A time-of-flight sensor on one carriage measures the distance to the next, and needs a bright, square surface to aim at. That surface belongs on the end of a vertical steel plate, which has two M3 threads 25.4 mm apart in height, 10 mm back from its end. The beam runs parallel to the plate, 5.5 mm out from its face and midway between the threads. A gear rack passes 30 mm below the beam, and the carriage's outline ends 52 mm out from the plate. 40 a year, in a dusty indoor cell.

The sensor needs reflection more than strength. The target is a small angle of 2 mm DC01, laser-cut, bent once and coated with white powder, which reflects far better than blackened steel.

One leg, 20 mm long, lies on the plate under the two M3 screws. The other stands square to the beam, flush with the plate's end, so nothing nearer disturbs the reading. It reaches 40 mm out, which leaves room on that side for the beam to spread and for the carriages to stand slightly out of line, and stays 12 mm inside the carriage's outline. Toward the plate the target alone has too little room: the beam's middle is 5.5 mm from the plate's face, and the bend's outside radius of 4 mm leaves only 1.5 mm of flat. Nearly half the spot falls on the round and on the plate's end, which is blackened. So the plate's designer is asked to paint that end white across its 12 mm thickness, over the target's full height of 36 mm. White then reaches 17.5 mm from the beam's middle on that side, nearly as far as the 18 mm above and below. The round between is coated with the target and falls back by 4 mm at most.

The height is 36 mm, centred on the beam. That covers the screws' spacing with metal round both holes and clears the rack by 12 mm. Holes of 3.4 mm fit the screws closely enough to keep the face square.

The part in CadQuery (millimetres):

```python
"""Sensor target."""

import cadquery as cq

EYE_L = 20
EYE_PITCH = 25.4
TARGET_W, TARGET_H = 40, 36
SHEET = 2

# The face stands flush with the plate's end, which is to be painted white and carries it on past the bend
face = EYE_L / 2
target = (
    cq.Workplane("XY")
    .polyline([
        (0, -EYE_L / 2),
        (0, face),
        (-TARGET_W, face),
        (-TARGET_W, face - SHEET),
        (-SHEET, face - SHEET),
        (-SHEET, -EYE_L / 2),
    ])
    .close()
    .extrude(TARGET_H / 2, both=True)
)

# Bent to an inside radius of one thickness
target = (
    target.edges("|Z")
    .edges(cq.selectors.NearestToPointSelector((0, face, 0)))
    .fillet(2 * SHEET)
)
target = (
    target.edges("|Z")
    .edges(cq.selectors.NearestToPointSelector((-SHEET, face - SHEET, 0)))
    .fillet(SHEET)
)

holes = (
    cq.Workplane("YZ")
    .pushPoints([(0, -EYE_PITCH / 2), (0, EYE_PITCH / 2)])
    .circle(3.4 / 2)
    .extrude(-SHEET)
)

result = target.cut(holes)
```
